- Seals one end of a piston in an air cylinder; pressure comes from one side only, 3 to 10 bar.
- Sizes from the bore axis: bore 25.0 diameter; groove floor 18.0 diameter, groove 5.0 wide with square walls.
- The bore is anodised aluminium with a plastic strip let into it, which may stand up to 0.07 mm off the round.
- Motion: 400 mm strokes at up to 1.5 m/s. Friction matters, because the whole cylinder may lose only 45 N.
- Filtered air, some oil, -20 to +80 °C.
- The seal is stretched over the piston's nose, 23.5 diameter.
- 4,000 a year.

Low friction and a slightly uneven bore both speak for lips instead of a solid ring. Air spreads a lip harder as pressure rises, and at low pressure it presses only by its own spring. Nitrile suits air with oil in it, and stretches over the nose.

The section is a U, 4.6 mm wide in the 5 mm groove, open toward the pressure. Each lip is 0.35 mm oversize on the radius: 25.7 mm outside against the bore and 17.3 mm inside against the groove floor. That is well over the 0.07 mm step it must follow. The lips are about 2.5 mm long, and the back is only 24.4 mm across, so it does not rub.

The ring is pressed in a mould that parts level with the end faces of the tips. The lips are widest 0.3 mm below that, and those edges do the sealing, so no flash may lie on them. They stand out 0.3 mm past the tips, but once the upper half has left the U, the lips bend into it and the ring pulls out of the lower half. Friction at 6 bar remains to be tested.

The model, in FreeCAD:

```python
"""Piston seal."""

import FreeCAD as App
import Part
from FreeCAD import Vector

BORE = 25
SEAL_GROOVE_D = 18
SEAL_GROOVE_W = 5
LIP_SQUEEZE, LIP_TIP = 0.35, 0.3  # of each sealing lip


def outline(corners):
    """A flat face in the XZ plane through corners (u, v)."""
    points = [Vector(u, 0, v) for u, v in corners]
    return Part.Face(Part.makePolygon(points + points[:1]))


def u_cup(inner, outer, width):
    """Half section of a double-lip seal between two radii: its back is at z = 0 and its lips point to +z."""
    middle, lip, root = (inner + outer) / 2, (outer - inner) / 4 + 0.2, 0.4 * width
    near, far = inner - LIP_SQUEEZE, outer + LIP_SQUEEZE
    corners = [(inner + 0.1, 0), (outer - 0.3, 0), (outer - 0.3, root), (far, width - LIP_TIP), (far - LIP_TIP, width), (far - lip, width),
               (middle + 0.2, 0.45 * width), (middle - 0.3, 0.45 * width), (near + lip, width), (near + LIP_TIP, width), (near, width - LIP_TIP), (inner + 0.1, root)]
    return outline(corners)


seal = u_cup(SEAL_GROOVE_D / 2, BORE / 2, SEAL_GROOVE_W - 0.4).revolve(Vector(0, 0, 0), Vector(0, 0, 1), 360)

result = seal
Part.show(result)
```
